The barrel is the middle housing of a 57 mm robot joint and joins motor plate, two fixed ring gears and front cap; 3,000 are needed a year. Heights count from its rear face. The motor plate has a 49.77 mm spigot, six M2 screws at 30° + 60°n and three 2 mm dowels at 115°, 245° and 340°, standing out 3.5 mm; the cap, at 35 mm, has six M2 at 60°n and three 2 mm dowels at 45°, 165° and 315°, all on 53 mm, and must clamp a bearing, not the barrel. A 48.8 mm rotor turns up to 12.7 mm; the input ring, 49.57 mm across, sits from 13.1 to 21.2 mm, is keyed from outside at 14.5 mm (-14°, 4°, 76°, 94°) and reacts 4.7 N m; the output ring, 41 mm across and 45.97 mm from 32 mm up, reacts 21.6 N m through four 2 mm grooves on 46 mm at 15° + 90°n.

All the seats are coaxial bores, so I turn the barrel from 6061 tube and drill both ends. It is 34.85 mm long, which leaves 0.15 mm under the cap, so the cap's screws press on the bearing.

The bore steps from 49.8 mm over the rotor to 49.6 mm for the input ring, which stops on a shoulder at 21.2 mm. A ledge 4.6 mm high carries the output ring. Four pins stand in it, half in the wall, and each takes 21.6 / (4 × 0.023) = 235 N. Their holes are reamed 4 mm deep and go on at 1.7 mm, so no pin can drop through.

Four M3 cross holes take the input ring's keys. Two inner recesses of 54 mm lie between the end holes and save weight; the wall there is 1.5 mm.

The part in CadQuery (millimetres):

```python
"""Barrel."""

import cadquery as cq

BODY_D = 57
CLAMP = 0.15  # the cap stands so far off the barrel, so that its screws clamp the main bearing's outer ring
COVER_H, PLATE_H, BARREL_H, CAP_H = 6.5, 5, 35 - CLAMP, 8.2
SEAM = 0.15
LEAD = 0.3
PILOT = 0.03
RIM_PCD = 53  # M2 screws that hold cap and motor plate to the barrel
CAP_SCREWS, PLATE_SCREWS = range(0, 360, 60), range(30, 390, 60)
CAP_SCREW_TAP, PLATE_SCREW_TAP = 5.3, 4.8  # thread depths in the barrel
DOWEL_D = 2
DOWEL_GRIP = 3.5
DOWEL_ROOM = 0.5
DOWEL_STOP = 1.7  # a dowel's through hole goes on so narrow
CAP_DOWELS = (45, 165, 315)  # carry the torque from the barrel to the cap
REAR_DOWELS = (115, 245, 340)
REAR_DOWEL_L = 12
CAP_LIP = 1.2
SIDE_SCREWS, SIDE_SCREW_Z, SIDE_CSK = (-14, 4, 76, 94), 26, 3.6  # M3 set screws whose dogs key the input ring
MOTOR_BORE, RELIEF_D, LEDGE_BORE, LEDGE_H = 49.8, 54, 41.9, 4.6  # in the barrel
MAIN_BEARING = (35, 46, 5)  # crossed rollers: bore, outside, width
SHOULDER_H = 1.2
BACK_PLATE_T = 3
IN_FACE = 4
OUT_FACE = 7.5
WASHER, END_PLAY = (4.05, 8, 0.5), 0.1  # DIN 988
IN_RING_D = 49.6
IN_RING_H = 8.1
IN_SKIRT_H = 3.4
OUT_RING_SEAT_H = 3
RING_PINS = range(15, 375, 90)
RING_PIN_GROOVE = 2.04
CARRIER_T = 2.4
CARRIER_GAP = 0.4
PITCH = {1.6: 0.35, 2: 0.4, 2.5: 0.45, 3: 0.5}
WASHER_T = WASHER[2]
IN_BAY_H, OUT_BAY_H = IN_FACE + WASHER_T + END_PLAY, OUT_FACE + 2 * WASHER_T + END_PLAY
PLATE_Z = COVER_H
BARREL_Z = PLATE_Z + PLATE_H
CAP_Z = BARREL_Z + BARREL_H + CLAMP
RETAINER_Z = CAP_Z + CAP_H - CAP_LIP
MAIN_BEARING_Z = RETAINER_Z - MAIN_BEARING[2]
FLANGE_Z = MAIN_BEARING_Z - SHOULDER_H - OUT_BAY_H
BACK_PLATE_Z = FLANGE_Z - BACK_PLATE_T
CARRIER_Z = BACK_PLATE_Z - CARRIER_GAP - CARRIER_T
IN_BAY_Z = CARRIER_Z - IN_BAY_H
HUB_TOP = IN_BAY_Z - 0.3
IN_RING_Z = HUB_TOP - IN_SKIRT_H
REAR_DOWEL_OUT = (REAR_DOWEL_L - PLATE_H) / 2
IN_RING_STOP, OUT_RING_STOP = IN_RING_Z + IN_RING_H - BARREL_Z, CAP_Z - OUT_RING_SEAT_H - BARREL_Z
RELIEFS = [(7, 11.5), (IN_RING_STOP + 1.2, OUT_RING_STOP - LEDGE_H - 0.3)]  # between the screw holes, to save weight
BARREL = [  # diameter, height: up the outside, down the inside
    (BODY_D - 2 * SEAM, 0), (BODY_D, SEAM),
    (BODY_D, BARREL_H - SEAM), (BODY_D - 2 * SEAM, BARREL_H),
    (MAIN_BEARING[1] + 2 * LEAD, BARREL_H), (MAIN_BEARING[1], BARREL_H - LEAD),
    (MAIN_BEARING[1], OUT_RING_STOP),
    (LEDGE_BORE + 2 * LEAD, OUT_RING_STOP), (LEDGE_BORE, OUT_RING_STOP - LEAD),
    (LEDGE_BORE, OUT_RING_STOP - LEDGE_H), (IN_RING_D - 1.6, OUT_RING_STOP - LEDGE_H),
    (IN_RING_D - 1.6, IN_RING_STOP), (IN_RING_D, IN_RING_STOP),
    (IN_RING_D, IN_RING_Z - BARREL_Z), (MOTOR_BORE, IN_RING_Z - BARREL_Z - 0.5),
    (MOTOR_BORE, LEAD), (MOTOR_BORE + 2 * LEAD, 0),
]
FLIP = cq.Location((0, 0, 0), (1, 0, 0), 180)


def around(diameter, angles, z=0):
    """Places on a circle, each with its x pointing outward."""
    return [cq.Location((0, 0, 0), (0, 0, 1), angle) * cq.Location((diameter / 2, 0, z)) for angle in angles]


def radial(radius, angles, z):
    """Places on a circle, each with its z pointing outward."""
    return [place * cq.Location((0, 0, 0), (0, 1, 0), 90) for place in around(2 * radius, angles, z)]


def turned(contour):
    """A turned shape from its closed contour as (diameter, height)."""
    points = [(d / 2, z) for d, z in contour]
    return cq.Workplane("XZ").polyline(points).close().revolve(360, (0, 0, 0), (0, 1, 0))


def copies(tool, places):
    return cq.Workplane("XY").newObject([tool.val().moved(place) for place in places])


def tap_drill_depth(thread, depth):
    return depth + 1.5 * PITCH[thread] + 0.05


def blind_hole(d, depth, mouth):
    """A hole below z = 0 that is reamed to depth and drilled 0.5 deeper, with the drill's point and a countersink at its mouth."""
    drilled = depth + 0.5
    tip = -drilled - 0.3 * d
    return turned([(0, tip), (0.02, tip), (d, -drilled), (d, (d - mouth) / 2), (mouth, 0), (0, 0)])


def dowel_hole(fit, engaged):
    """For so much of a dowel's length; fit is what the hole has over the dowel."""
    return blind_hole(DOWEL_D + fit, engaged + DOWEL_ROOM, DOWEL_D + 2 * SEAM)


def stepped_hole(d, depth, drill, length):
    """A hole below z = 0 that is drilled through and reamed only to depth, so that its pin can't walk out."""
    return turned([(0, -length), (drill, -length), (drill, -depth), (d, -depth), (d, 0), (0, 0)])


def tapped_hole(thread, depth):
    """A blind thread below z = 0, its tap drill below it."""
    core, drilled = thread - PITCH[thread], tap_drill_depth(thread, depth)
    tip = -drilled - 0.3 * core
    return turned([(0, tip), (0.02, tip), (core, -drilled), (core, -depth), (thread, -depth), (thread, 0), (0, 0)])


def countersunk_hole(d, sink, depth):
    """A hole below z = 0 with a 90 degree countersink, and 1 mm of clearance above it."""
    return turned([(0, -depth), (d, -depth), (d, (d - sink) / 2), (sink, 0), (sink, 1), (0, 1)])


barrel = turned(BARREL)
for low, high in RELIEFS:
    barrel = barrel.cut(cq.Workplane("XY", origin=(0, 0, low)).circle(RELIEF_D / 2).extrude(high - low))

ring_pin_places = around(MAIN_BEARING[1], RING_PINS, OUT_RING_STOP)
ring_pin_groove = cq.Workplane("XY").circle(RING_PIN_GROOVE / 2).extrude(OUT_RING_SEAT_H)

barrel = (
    barrel
    .cut(copies(tapped_hole(2, CAP_SCREW_TAP), around(RIM_PCD, CAP_SCREWS, BARREL_H)))
    .cut(copies(tapped_hole(2, PLATE_SCREW_TAP), [place * FLIP for place in around(RIM_PCD, PLATE_SCREWS)]))
    .cut(copies(dowel_hole(0, DOWEL_GRIP), around(RIM_PCD, CAP_DOWELS, BARREL_H)))
    .cut(copies(dowel_hole(PILOT, REAR_DOWEL_OUT), [place * FLIP for place in around(RIM_PCD, REAR_DOWELS)]))
    # the ring pins stand in the ledge, half in the wall
    .cut(copies(ring_pin_groove, ring_pin_places))
    .cut(copies(stepped_hole(DOWEL_D, DOWEL_GRIP + DOWEL_ROOM, DOWEL_STOP, LEDGE_H), ring_pin_places))
)

side_hole = countersunk_hole(3, SIDE_CSK, 5).rotate((0, 0, 0), (0, 0, 1), 180)
for place in radial(BODY_D / 2, SIDE_SCREWS, SIDE_SCREW_Z - BARREL_Z):
    barrel = barrel.cut(copies(side_hole, [place]))

result = barrel
```
